Eight M8 cap screws clamp a cast aluminium link to a gearbox output. They stand on a 42 mm circle, have 13 mm heads and are tightened to about 17 kN each. The heads would dig into the casting and the joint would lose its clamping force, so put something under them.

The link's clearance holes are 9 mm. Its milled face is flat out to 30 mm from the circle's centre; on one side a cast wall rises beyond that. The screws are M8 × 35 and have 20 mm of link to pass, so every millimetre you add is lost from the thread. The output's threads are 14 mm deep, and the screws must not bottom in them. The joint reverses with each move of the robot. Indoors, 50 a year.

Under a bare head the casting would see 17,000 / (π/4 × (13² - 9²)) = 246 MPa, too much for cast aluminium over time. Eight loose washers would help, but a single ring is quicker to fit and cannot turn with a screw.

I laser cut it from 1.9 mm stainless 304 and tumble off the burr. Through that thickness the load spreads to about 16 mm, where neighbouring screws meet, and the pressure falls to about 124 MPa. The screw still has 13.1 mm left for its thread, and stops 0.9 mm short of the thread's end; with nothing under its head it would reach 15 mm and bottom.

The outside is 58.4 mm. That covers the heads, which reach 27.5 mm from the centre, and stays 0.8 mm inside the flat's limit. The eight holes are 9 mm, like the link's. A 20 mm bore leaves 6.5 mm of metal inside them.

The model, in build123d:

```python
"""Forearm ring."""

import math
from types import SimpleNamespace as Sizes
from build123d import *

CLEARANCE = {2.5: 2.9, 3: 3.4, 4: 4.5, 5: 5.5, 6: 6.6, 8: 9, 10: 11}
PLATE = 1.9
MEDIUM = Sizes(name="medium", nose=(12, 18), key=(4, 10, 2.5), hub=24, cam=9, hub_screw=(4, 6), seal=(15, 26, 7), seal_z=5, bearing=("6003", 17, 35, 10, 22.8), seat=25, circlip=(16.2, 1, 3.8),
               collar=22, square=(25, 30), coupling=Sizes(od=29, tenon=(7, 3), disc=8, hub=22, lock=(4, 6), grams=35), room=(60, 60), od=66, length=72, rim=5, cord=1.5,
               brake=Sizes(nm=1, watts=11.5, od=58, bore=31, pcd=50, screw=(3, 25), sleeve=5, flange=3, disc=5, plate=3, length=19, grams=210),
               frame=60, pilot=(50, 3), pcd=70, screw=(4, 12), flange=6, shaft=(14, 30), shaft_key=(5, 20, 2.3))
R25 = Sizes(size=25, ratio=100, rated=67, od=107, seat=36, back=46, body=86, face=58, centre=20, spigot=(67, 3), teeth=63.5, out=(42, 8, 8), out_depth=14, bolts=(96, 8, 5), dowel=(4, 10), grams=1100, input=MEDIUM)
FOREARM_RING = 59
DOWN = (Align.CENTER, Align.CENTER, Align.MAX)


def circle_of(d, n, start=None):
    """n points on a circle, straddling the x axis."""
    turns = [math.radians((180 / n if start is None else start) + 360 * k / n) for k in range(n)]
    return [(d / 2 * math.cos(t), d / 2 * math.sin(t)) for t in turns]


def bored(plane, points, d, depth, lead=0):
    """Flat-bottomed holes into the face that plane lies on."""
    with Locations(plane), Locations(*points):
        Cylinder(d / 2, depth, align=DOWN, mode=Mode.SUBTRACT)
        if lead:
            Cone(d / 2, d / 2 + lead, lead, align=DOWN, mode=Mode.SUBTRACT)


def top(z, x=0, y=0):
    return Plane.XY.shift_origin((x, y, 0)).offset(z)


def sheet(plan, holes, thick):
    """A flat sheet with round holes (points, diameter)."""
    with BuildPart() as part:
        extrude(plan, thick)
        for points, d in holes:
            bored(top(thick), points, d, thick)
    return part.part


def round_blank(d):
    return Face(Wire.make_circle(d / 2))


unit = R25
pocket = FOREARM_RING
bore = 20
thick = PLATE

result = sheet(round_blank(pocket - 0.6), [([(0, 0)], bore), (circle_of(*unit.out[:2]), CLEARANCE[unit.out[2]])], thick)
```
